A ratchet buckle draws the right shoulder strap of an exoskeleton's harness tight. The buckle sits on one piece of strap and its toothed tongue on another, and both straps are soft padded fabric, 36 mm wide, that a rivet would tear. We need a patch that goes between metal and fabric at both places: two a harness, 100 a year. The buckle's base is 36 mm long and 25 mm wide, the tongue is 20 mm wide, and each is held by one 4 mm rivet. The tongue lies in line with its strap, but the buckle is turned 35° to its own. When both hips drive, the two shoulder straps share 320 N, so 160 N pulls at each patch. The harness is washed.

Soft fabric holds a seam well and a rivet badly. So the rivet goes through a piece of 2 mm leather, and the leather is sewn to the strap along both sides and one end. It is chrome-tanned, because vegetable-tanned leather shrinks and stiffens in the wash.

The seam comes before the buckle, whose base would hide both ends of the patch from the needle. The end that faces the other patch stays open. It lets in the rivet and a flat steel bar, which backs the rivet while it is set.

I make it 36 × 30 mm. That is as long as the buckle's base and 2.5 mm wider on each side, and it leaves 3 mm of a 36 mm strap free at either edge when it lies in line. So it is sewn in line under the buckle too, and only the buckle is turned, on its rivet. Turned 35° with it, the patch would put two corners 12 × sin 35° + 9 × cos 35° + 6 − 18 = 2.3 mm past the strap, where the seam finds no fabric. All four corners of the buckle's base now reach past the leather, by 3 to 6 mm. The two at the ends lie 2 mm above the fabric; the two at the sides stand past the strap as well, by 2 and 3 mm. The corners have a 6 mm radius, so the seam runs round all four without a sharp turn and no corner lifts. Between the two at the open end, 18 mm stay unsewn.

The rivet's hole, 4.1 mm, is in the middle, which lets one patch serve under buckle and tongue. From there to the end are 16 mm of leather, so 160 N shears it with only 160 / (2 × 16 × 2) = 2.5 MPa. The hole's edge bears 160 / (4 × 2) = 20 MPa, which is high for leather and wants a pull test.

The model, in CadQuery:

```python
"""Harness patch."""

import cadquery as cq

STRAP_T = 2
RIVET_HOLE = 4.1


def make_harness_patch():
    return (
        cq.Workplane("XY")
        .workplane(offset=-STRAP_T)
        .rect(36, 30)
        .extrude(STRAP_T)
        .edges("|Z")
        .fillet(6)
        .faces(">Z")
        .workplane(origin=(0, 0, 0))
        .hole(RIVET_HOLE)
    )


result = make_harness_patch()
```
